This is the lid over the electronics of a rover that works in fine dust. It also holds the plastic body shell down. Coordinates are across and along the rover, in mm, with rear positive.

- Opening to cover: 140 to either side, from -22 to 168. A soft seal 6 mm wide surrounds it.
- Four metal posts with M5 threads at ±97, at -40 and 186.
- Four M4 inserts in the shell at ±152, at -40 and 280.
- Posts and inserts all end 2 mm above the roof; the lid must rest on them.
- An instrument deck lies 10 mm above those ends, and its supports 6 mm above them from ±159 outward. Screws under the deck hang down by up to 3 mm.
- Must come off with a hand tool, once the deck and its supports have been lifted away; four hand knobs hold them. 40 a year.

All eight supports end at one height, so the lid can be a flat sheet without folds. I cut it by laser from 3 mm 5052-H32.

It measures 324 x 344 mm, from -52 to 292, with 10 mm corner radii. That leaves 10 to 12 mm of metal from each outer hole's centre to the edges. The four posts get 5.5 mm holes and the inserts 4.5 mm.

Resting on metal, the lid squeezes the seal by a fixed amount however hard the screws are turned.

Height is tight. Plate and M5 button heads take 3 + 2.75 = 5.75 mm of the 10 mm, which leaves more than 1 mm even if a deck screw hangs above one of them. A stiffening fold upward would use that up, and one downward would meet the roof.

CAD program (FreeCAD, mm):

```python
"""Top plate."""

import FreeCAD as App
import Part
from FreeCAD import Vector

CLEAR = {3: 3.4, 4: 4.5, 5: 5.5, 6: 6.6, 8: 9, 10: 10.5}  # ISO 273


def pairs(*points):
    """Each point and its mirror image in x."""
    return [(side * p[0], *p[1:]) for p in points for side in (1, -1)]


POST_HOLES = pairs((97, -40), (97, 186))
PANEL_T = 3
TOP_PLATE_X, TOP_PLATE_Y, ROOF_HOLES = 162, (-52, 292), pairs((152, -40), (152, 280))


def rectangle(xs, ys, radius, height):
    """A plate between the xs and ys, with its upright edges rounded."""
    box = Part.makeBox(xs[1] - xs[0], ys[1] - ys[0], height, Vector(xs[0], ys[0], 0))
    upright = [e for e in box.Edges if e.BoundBox.ZLength > height / 2]
    return box.makeFillet(radius, upright)


def rounds(d, spots, start, end):
    """Cylinders at the spots, from one height to another."""
    return [Part.makeCylinder(d / 2, end - start, Vector(x, y, start)) for x, y in spots]


plate = rectangle((-TOP_PLATE_X, TOP_PLATE_X), TOP_PLATE_Y, 10, PANEL_T)
plate = plate.cut(rounds(CLEAR[5], POST_HOLES, 0, PANEL_T))
plate = plate.cut(rounds(CLEAR[4], ROOF_HOLES, 0, PANEL_T))

result = plate
Part.show(result)
```
